- Ties the two swing arms of a robot's driven wheels, so that the tall body leans less while both wheels can still drop together.
- Datum: the robot's middle, x across.
- Arms: inner faces at x ±118, each with a 6.1 mm hexagon socket 18 deep. An 8 mm hole beyond each socket is a way in.
- An M5 set screw presses on the bar from below at x ±127.
- The bar lies 58 mm behind the arms' pivot and 10 above it; the tyres' axle is 95 behind the pivot.
- Stiffness wanted: about 10 N per millimetre of height between the tyres.
- Worst motion: one arm 7 degrees up, the other 7 down. The sockets then turn 14 degrees against each other and part by 14 mm.
- 2,000 a year; damp.

A plain 6 mm hexagon does the whole job: its flats carry the torque, so nothing has to be welded or splined on. It is sawn to 272 mm, which fills both 18 mm sockets and leaves 236 mm free.

Twisting gives about 5.6 N/mm between the tyres. Because the bar lies behind the pivot it also bends, which adds about 5.4 N/mm. Together that is 11, and the play in the sockets takes a little off.

The same bending sets the material. With the arms fully opposed, the 14 mm offset causes some 950 MPa in bending and the twist about 300 MPa in shear. Mild steel would stay bent, so the bar is 42CrMo4, hardened and coated with zinc flake. The temper has to keep its yield above about 1,100 MPa, and its fatigue life is to be tested. Blackening alone would not keep off the damp, and rust pits would start cracks at this stress. The zinc flake is about 0.01 mm thick. It brings no hydrogen into the hard steel, as long as the bar is blasted clean and not pickled in acid, and at 6.02 mm the bar still enters the 6.1 mm sockets. Both ends are turned to a 45 degree lead-in, which finds the far socket out of sight.

CAD program (OpenSCAD, mm):

```openscad
// Anti-roll bar. Hardened; it ties the two arms, so that they drop into a dip together but resist a lean of the tower with 10 N a millimetre between the tyres.
// Here x starts at the bar's left end, on its axis; the robot's middle is at x = 136.

$fn = 96;

LEAD_IN = 0.5;
ARM_X = 118;
BAR_CHAMFER = 1.2;
ROLL_BAR_AF = 6;  // bare; the zinc flake makes it 6.02
ROLL_BAR_SEAT = 18;

ROLL_BAR_L = 2 * (ARM_X + ROLL_BAR_SEAT);

// With flats up and down.
module hexagon(af) {
    circle(r = af / sqrt(3), $fn = 6);
}

module bar(af, length) {
    tip = af / 2 - LEAD_IN;

    rotate([90, 0, 90])
        intersection() {
            linear_extrude(height = length)
                hexagon(af);
            rotate_extrude()
                polygon([
                    [0, 0],
                    [tip, 0],
                    [tip + BAR_CHAMFER, BAR_CHAMFER],
                    [tip + BAR_CHAMFER, length - BAR_CHAMFER],
                    [tip, length],
                    [0, length]
                ]);
        }
}

bar(ROLL_BAR_AF, ROLL_BAR_L);
```
